Between the copper and the iron of a 400 V motor's stator, each slot needs insulation that stands 155 °C and leaves at least 3 mm of surface path from wire to bare iron. The slot is 150 mm long. Measured from the motor's axis it widens from 16.2 mm at radius 63 to 24.2 mm at radius 78, with 0.5 mm corner radii at its floor and a 4 mm mouth toward the bore. Enamelled wire 1.28 mm thick is wound in through the mouth by a needle, and a wedge with a foot 15 mm wide and 0.9 thick then closes the slot from inside; the end insulators' sides rise straight for 3 mm beside the slot, and twelve slots a motor make 18,000 pieces a year.

The section is the same from end to end, so this is an extruded channel cut to length. PPSU stays stiff at 155 °C. The wall is only 0.5 mm, because every tenth comes off the room for copper.

The channel follows the slot's sides and floor. Its outer corners are rounder than the slot's 0.5 mm, so it seats flat. At 156 mm it stands 3 mm out of each end of the iron, as far as the end insulators' sides are straight; with its own wall that makes a 3.5 mm path.

At the bore side two lips turn in behind the tooth tips and leave a 5 mm gap, wider than the slot's mouth, so they don't obstruct the needle. The wedge lies on them, and the path beneath it is about 6 mm. Without lips, the joint beside the wedge would lead straight to the iron.

The part in CadQuery (millimetres):

```python
"""Slot liner."""

import math
import cadquery as cq

SHEET_T, SHEET_COUNT = 0.5, 300
STACK_L = SHEET_T * SHEET_COUNT
SLOTS = 12
TOOTH_W = 17
SLOT_FROM = 63
SLOT_TO = 78
SLOT_ANGLE = 360 / SLOTS
SLOT_LINER_T, SLOT_LINER_R, SLOT_LINER_CUFF, SLOT_LINER_MOUTH = 0.5, 0.6, 3, 5


def tan(angle):
    return math.tan(math.radians(angle))


def slot_half_width(r):
    """Half a slot's width at r along its middle, between parallel-sided teeth."""
    return r * tan(SLOT_ANGLE / 2) - TOOTH_W / 2 / math.cos(math.radians(SLOT_ANGLE / 2))


def slot_block(inset, radius):
    """A block that fills the slot to within inset of its walls, with rounded corners."""
    shift = inset / math.cos(math.radians(SLOT_ANGLE / 2))
    side = [(r, slot_half_width(r) - shift) for r in (SLOT_FROM + inset, SLOT_TO - inset)]
    return (
        cq.Workplane("XY", origin=(0, 0, -SLOT_LINER_CUFF))
        .polyline(side + [(x, -y) for x, y in side[::-1]])
        .close()
        .extrude(STACK_L + 2 * SLOT_LINER_CUFF)
        .edges("|Z")
        .fillet(radius)
    )


# A thin channel that lines the slot; its lips turn in behind the teeth's tips and lap the wedge.
mouth = (
    cq.Workplane("XY", origin=(SLOT_FROM, 0, -SLOT_LINER_CUFF))
    .rect(4 * SLOT_LINER_T, SLOT_LINER_MOUTH)
    .extrude(STACK_L + 2 * SLOT_LINER_CUFF)
)
liner = (
    slot_block(0, SLOT_LINER_R + SLOT_LINER_T)
    .cut(slot_block(SLOT_LINER_T, SLOT_LINER_R))
    .cut(mouth)
)

result = liner
```
